Please draw the cover that closes a small servo from below, over its circuit board. Take the centre of the underside as datum, z up, x towards the lead, in mm. The body above is 19.8×8.2 and meets the cover at z 5.0. Its lips, 18.5×6.9 outside, reach down to z 3.3. They carry hooks 0.9 wide and 0.3 proud on both long sides at x 1.4 and 7.45, each with a square catch facing up at z 4.12. The board is 18.0×6.4×0.6 with its underside at z 1.0 and solder pins down to z 0.8; pegs at its +x corners reach z 0.75. Three 0.8 cores, 0.85 apart, leave through the +x end at z 2.0; a 2.5 wide tongue of the body comes down on them to z 2.275. The lead may be tugged with 10 N. The whole must pass a 20.2×8.6 cut-out. A label 0.1 thick is glued on last, over the front (-y) of body and cover, from x -8 to 8 and from z 2.0 up. 200,000 yearly, in damp air.

An open tray in PA6 moulds with one straight pull, plus two slides for the hook windows.

The walls are 0.7 mm, which makes the mouth 18.4 x 6.8 mm: 0.1 mm tighter than the lips, so the cover sits without sideways play. The windows go right through the wall and end at z 4.14, 0.02 mm above the catches. The cover snaps home and hardly moves, and a blade can still free it from outside, once the label is peeled off the front windows.

The floor is 0.6 mm thick, 0.2 mm clear of the solder pins. Four small ledges rise to z 0.95 under the board's ends, which can therefore sink only 0.05 mm towards the floor.

The lead's notch is 2.7 mm wide with its bottom at z 1.725. Under the tongue that leaves 0.55 mm for 0.8 mm cores, a squeeze of 0.25 mm. Whether it holds 10 N has to be tested. The lower edge is rounded at 0.5 mm to lead the servo into the cut-out.

The part in FreeCAD (millimetres):

```python
"""Bottom cover."""

import math
import FreeCAD as App
import Part
from FreeCAD import Vector

LENGTH = 19.8
WIDTH = 8.2
SEAM_Z = 5.0
CORNER = 1.3
FOOT_ROUND = 0.5
EDGE = 0.2
OUTPUT_X = 5.6
DRAFT = 0.5
WALL, LOWER_WALL = 0.6, 0.7
SEAT_PLAY = 0.1
LEAD_IN = 0.15
BORE_LEAD_IN = 0.1
LIP_HIGH = 1.7
LIP_X = 7.0
SNAP_RAMP, SNAP_LAND, SNAP_FLOAT = 30, 0.15, 0.02  # all catches are square; a blade frees them
HOOK_WIDTH, HOOK_HIGH = 0.9, 0.3  # in the bottom cover's windows
HOOK_Z = SEAM_Z - LIP_HIGH + LEAD_IN + HOOK_HIGH / math.tan(math.radians(SNAP_RAMP)) + SNAP_LAND
DECK_Z = 11.6
LEDGE_LENGTH = 0.7
LEDGE_WIDTH = 0.8
LEDGE_Y = 2.2
MESHES = [
    (9, 44, 0.15, 20, 0.4, 0.9, 1.0),
    (12, 44, 0.15, 20, 0.25, 1.05, 0.9),
    (10, 32, 0.2, 20, 0.6, 0.8, 1.2),
    (8, 20, 0.3, 22.5, 0.25, 0.95, 0.95),
]
CENTRES = [module * (pinion + wheel) / 2 for pinion, wheel, module, *_ in MESHES]
PIN_X = OUTPUT_X - CENTRES[3]
HOOK_X = (PIN_X, LIP_X + HOOK_WIDTH / 2)  # in the middle, and beside the lead's clamp
MOTOR_LENGTH = 10.0
MOTOR_Z = DECK_Z
BOARD_THICK = 0.6
BOARD_PLAY = 0.05
BOARD_TOP_Z = MOTOR_Z - MOTOR_LENGTH
BOARD_Z = BOARD_TOP_Z - BOARD_THICK
CORE_D = 0.8
LEAD_Z = BOARD_TOP_Z + CORE_D / 2
NOTCH_WIDTH, LEAD_PINCH = 2.7, 0.25
NOTCH_Z = LEAD_Z - (CORE_D - LEAD_PINCH) / 2


def case_outline(z, inset=0.0):
    """The section of the lower case, or a line that far inside it."""
    x, y, r = LENGTH / 2 - inset, WIDTH / 2 - inset, CORNER - inset
    cx, cy = x - r, y - r
    up = Vector(0, 0, 1)
    return Part.Wire([
        Part.makeLine(Vector(-cx, -y, z), Vector(cx, -y, z)),
        Part.makeCircle(r, Vector(cx, -cy, z), up, 270, 360),
        Part.makeLine(Vector(x, -cy, z), Vector(x, cy, z)),
        Part.makeCircle(r, Vector(cx, cy, z), up, 0, 90),
        Part.makeLine(Vector(cx, y, z), Vector(-cx, y, z)),
        Part.makeCircle(r, Vector(-cx, cy, z), up, 90, 180),
        Part.makeLine(Vector(-x, cy, z), Vector(-x, -cy, z)),
        Part.makeCircle(r, Vector(-cx, -cy, z), up, 180, 270),
    ])


def drafted_case(bottom_z, top_z, inset=0.0):
    """A block with the case's outline at its top, drawn in by the draft toward its bottom."""
    draw = (top_z - bottom_z) * math.tan(math.radians(DRAFT))
    return Part.makeLoft([case_outline(bottom_z, inset + draw), case_outline(top_z, inset)], True, True)


def hook_windows(deep):
    """The openings for the hooks, from the inner face of the bottom cover's back wall outward."""
    foot_z = SEAM_Z - LIP_HIGH
    width = HOOK_WIDTH + 2 * SEAT_PLAY
    return Part.makeCompound([
        Part.makeBox(width, deep, HOOK_Z + SNAP_FLOAT - foot_z, Vector(x - width / 2, WIDTH / 2 - LOWER_WALL, foot_z))
        for x in HOOK_X
    ])


cover = drafted_case(0, SEAM_Z)
cover = cover.makeFillet(FOOT_ROUND, [e for e in cover.Edges if e.CenterOfMass.z < 0.01])

# Straight seat for the body's lips, and the room for the board
seat = Part.Face(case_outline(SEAM_Z - LIP_HIGH, LOWER_WALL)).extrude(Vector(0, 0, LIP_HIGH))
cover = cover.cut(seat)
rim = [
    e for e in cover.Edges
    if e.CenterOfMass.z > SEAM_Z - 0.01
    and abs(e.CenterOfMass.x) < LENGTH / 2 - LOWER_WALL + 0.01
    and abs(e.CenterOfMass.y) < WIDTH / 2 - LOWER_WALL + 0.01
]
cover = cover.makeChamfer(BORE_LEAD_IN, rim)
cover = cover.cut(drafted_case(WALL, SEAM_Z - LIP_HIGH, LOWER_WALL))
cover = cover.makeFillet(EDGE, [e for e in cover.Edges if abs(e.CenterOfMass.z - WALL) < 0.01])

# Windows for the hooks; the label covers the front ones
windows = hook_windows(LOWER_WALL)
cover = cover.cut(windows)
cover = cover.cut(windows.mirror(Vector(0, 0, 0), Vector(0, 1, 0)))

# Four ledges under the board's ends
ledge_x = (LENGTH - 2 * WALL - LEDGE_LENGTH) / 2
ledges = [
    Part.makeBox(
        LEDGE_LENGTH, LEDGE_WIDTH, BOARD_Z - BOARD_PLAY - WALL,
        Vector(x - LEDGE_LENGTH / 2, y - LEDGE_WIDTH / 2, WALL),
    )
    for x in (-ledge_x, ledge_x)
    for y in (-LEDGE_Y, LEDGE_Y)
]
cover = cover.multiFuse(ledges).removeSplitter()

# Notch for the lead
notch_x = LENGTH / 2 - 2 * LOWER_WALL
top_y = NOTCH_WIDTH / 2
foot_y = top_y - (SEAM_Z - NOTCH_Z) * math.tan(math.radians(DRAFT))
notch = Part.Face(Part.makePolygon([
    Vector(notch_x, -foot_y, NOTCH_Z),
    Vector(notch_x, foot_y, NOTCH_Z),
    Vector(notch_x, top_y, SEAM_Z),
    Vector(notch_x, -top_y, SEAM_Z),
    Vector(notch_x, -foot_y, NOTCH_Z),
])).extrude(Vector(4 * LOWER_WALL, 0, 0))
cover = cover.cut(notch)

result = cover
Part.show(result)
```
